- Job: hold the battery's isolator switch in the dry front bay of a cleaning robot, where its key is reached from the side.
- Datum: the front face of a 4 mm upright steel bulkhead, which carries this part.
- The switch has a 22 mm threaded neck with a 29 mm nut. Its body is 46 mm across and lies on the inboard side of its mounting face.
- The switch's axis is horizontal, runs across the machine, and lies 71 mm in front of the bulkhead.
- Load: a hurried hand pushes the key inward with up to 100 N. The switch weighs 170 g and has two stiff battery leads.
- Never removed in service.
- 2,000 a year.

The switch faces sideways and the bulkhead faces forward, so the simplest bracket is a flat plate that stands on edge on the bulkhead. It is laser-cut from 3 mm S235, welded on, and powder coated with the bulkhead. No bend or screw is needed, as it never comes off.

The plate is 95 mm long and 48 mm high. The 22.3 mm hole lies 71 mm out at mid-height and leaves 24 mm from its centre to the free end, so the 29 mm nut seats fully.

The push on the key bends the plate at the weld: 100 N × 71 mm = 7,100 N mm, on a section modulus of 48 × 3² / 6 = 72 mm³. That is 99 MPa, against a yield of 235 MPa. The key moves by about half a millimetre, which a hand won't notice.

The two free corners are rounded to 12 mm, since leads and hands pass them.

CAD program (CadQuery, mm):

```python
"""Isolator plate. Welded on edge to the bulkhead.

Drawn where it stands in the machine: x across, y toward the rear, z up from the floor. The bulkhead's front face lies at y = -151.
"""

import cadquery as cq

BULKHEAD_Y = -147  # the bulkhead's rear face
SERVICE_PORT = (-222, 584)  # y, z of the robot's main switch, which sits straight above the isolator
ISOLATOR_AT = (222, SERVICE_PORT[0], 540)
ISOLATOR_T = 3
STOP_HOLE = 22.3
BULKHEAD_T = 4
BAY_Y = BULKHEAD_Y - BULKHEAD_T

x, y, z = ISOLATOR_AT
plate = (
    cq.Workplane("YZ", origin=(x, 0, 0))
    .moveTo((y - 24 + BAY_Y) / 2, z)
    .rect(BAY_Y - (y - 24), 48)
    .extrude(ISOLATOR_T)
    .edges("|X and <Y")
    .fillet(12)
    .cut(cq.Workplane("YZ", origin=(x, y, z)).circle(STOP_HOLE / 2).extrude(ISOLATOR_T))
)

result = plate
```
